- Shaft of an oven door's quarter-turn handle, from the grip through the door to the latch cam.
- Datum: the door's front face.
- Bearing: 12 mm bore in the handle's base, from 0 to 22.5 mm in front. The shaft is pushed in from the front, grip already on.
- Grip: plastic moulded round it from 28 mm forward, with room for 20 mm.
- Stop: a 5 mm hardened cross pin, 25.25 mm in front.
- Detent disc: 3 mm thick, 9 to 12 mm behind; bore 12.3 round with flats 9.7 apart. Wave washers push it rearward with 50 N, and two sprung balls with 15 to 30 N each: up to 110 N in all.
- Cam: 4 mm thick, 43 to 47 mm behind; bore 9.8 x 8.3. Fitted last, from the rear.
- Loads: 22 N m from the grip against the stop; 280 N along the shaft at the cam, 20 mm off axis.
- Warm, greasy. 2,000 a year.

The shaft has to pass the 12 mm bore from the front, so behind the grip no part of it may be larger. It is 11.95 bar throughout, 93.5 mm long, and all features are cut into it. Stainless 303 turns and mills cleanly and needs no welding here.

Flats 9.5 apart run from the rear end to just past the disc and drive both disc and cam. A second pair, 8 apart, covers the last 3.5 mm. It gives the cam a shoulder, and the shaft ends 0.5 short of the cam's rear, so a screw and washer in the M5 end thread clamp the cam tight. The off-axis pull bends that end with 5.6 N m, about 60 MPa.

A 10 mm groove behind the disc takes an E-clip against the 110 N.

The cross hole is 4.98, a press fit for the pin. There the 22 N m gives roughly 110 MPa in shear.

In the grip, two flats pass the torque and a groove stops it pulling off.

The part in FreeCAD (millimetres):

```python
"""Spindle."""

import FreeCAD as App
import Part
from FreeCAD import Vector

T = 1
PLATE = 3
THICK = 6
DOOR_Y = 2
PLAY = 0.05
HUB_H = 28
WELL = 5.5
SPINDLE_D = 12
FLATS = 8
TIP_FLATS = 11
TAIL_HOLE = 12
INSERT = 19
CROSS_HOLE = 4.98
CLIP_GROOVE = 10
WAVE_H, WAVE_T, SHIM = 0.8, 0.2, 1  # two nested wave washers press with 50 N; shims are picked to give them this height
DETENT_FLATS = 9.5
CROSS_PIN_Z, DETENT_Z = HUB_H - WELL / 2, -T - THICK - WAVE_H - WAVE_T - SHIM
CLIP_Z = DETENT_Z - PLATE
CAM_Y = 45
CAM_T = 4
SPINDLE_TAIL, SPINDLE_TIP = DOOR_Y - CAM_Y - CAM_T + 0.5, HUB_H + INSERT
GROOVES = [(CLIP_Z, 1.3), (HUB_H + 8, 2.6)]  # for the E-clip, and a key for the moulding


def both(half):
    return -half, half


tail = Vector(0, 0, SPINDLE_TAIL)
spindle = Part.makeCylinder((SPINDLE_D - PLAY) / 2, SPINDLE_TIP - SPINDLE_TAIL, tail)
spindle = spindle.cut(Part.makeCylinder(2.5, TAIL_HOLE, tail))  # M5

for z, width in GROOVES:
    base = Vector(0, 0, z - width)
    groove = Part.makeCylinder(SPINDLE_D / 2, width, base).cut(
        Part.makeCylinder(CLIP_GROOVE / 2, width, base)
    )
    spindle = spindle.cut(groove)

for bottom, top in ((SPINDLE_TAIL, DOOR_Y - CAM_Y), (SPINDLE_TIP - TIP_FLATS, SPINDLE_TIP)):
    for y in both((FLATS + SPINDLE_D) / 2):
        flat = Part.makeBox(
            2 * SPINDLE_D, SPINDLE_D, top - bottom, Vector(-SPINDLE_D, y - SPINDLE_D / 2, bottom)
        )
        spindle = spindle.cut(flat)

for x in both((DETENT_FLATS + SPINDLE_D) / 2):
    detent_flat = Part.makeBox(
        SPINDLE_D,
        2 * SPINDLE_D,
        DETENT_Z + SHIM / 2 - SPINDLE_TAIL,
        Vector(x - SPINDLE_D / 2, -SPINDLE_D, SPINDLE_TAIL),
    )
    spindle = spindle.cut(detent_flat)

cross_hole = Part.makeCylinder(
    CROSS_HOLE / 2, 2 * SPINDLE_D, Vector(-SPINDLE_D, 0, CROSS_PIN_Z), Vector(1, 0, 0)
)
spindle = spindle.cut(cross_hole)

result = spindle.removeSplitter()
Part.show(result)
```
